Silt is cleaned out of a scrubbing machine's tanks through small openings near the bottom. This part closes one opening and is taken off by hand tools.

- Flat steel frame with an opening of 104 × 58 mm. Four M6 threads lie round it on a rectangle of 124 × 79 mm, on the same centre.
- The rubber gasket is 148 × 103 mm and 3 mm thick. It must be squeezed to 2.5 mm and then pushes back with about 0.6 MPa.
- Worst pressures: 0.1 bar of water from inside, or 0.15 bar of suction.
- The frame is 170 × 125 mm; stay within it.
- Detergent, grit, frequent removal.

Four per machine, 160 a year.

Stiffness between the screws decides this door. The gasket is squeezed by only 0.5 mm, so a plate that bows by that much leaks halfway along its long edge.

The two long gasket strips push with about 27 N/mm over the 124 mm between screws. A 6 mm plate 103 mm wide bows about 0.2 mm and keeps more than half the squeeze. A 3 mm plate would bow eight times as much and lose it all. The water itself adds little: 0.01 MPa × 148 × 103 = 150 N.

The door is therefore a flat S235 plate, 148 × 103 × 6, the same outline as the gasket, with 3 mm corners. It is laser cut, drilled and painted. Four 6.6 mm holes are countersunk at 90° for flush M6 screws. The countersink is 3.4 mm deep and leaves 2.6 mm of straight hole below it.

The part in CadQuery (millimetres):

```python
"""Door."""

import cadquery as cq

STRIP = 6
DOOR = (148, 103)
DOOR_SCREWS = (124, 79)

result = (
    cq.Workplane("XY")
    .box(*DOOR, STRIP, centered=(True, True, False))
    .edges("|Z")
    .fillet(3)
    .faces(">Z")
    .workplane(origin=(0, 0, STRIP))
    .rarray(*DOOR_SCREWS, 2, 2)
    .cskHole(2 * 3.3, 2 * 6.72, 90)  # flush ISO 10642 screws
)
```
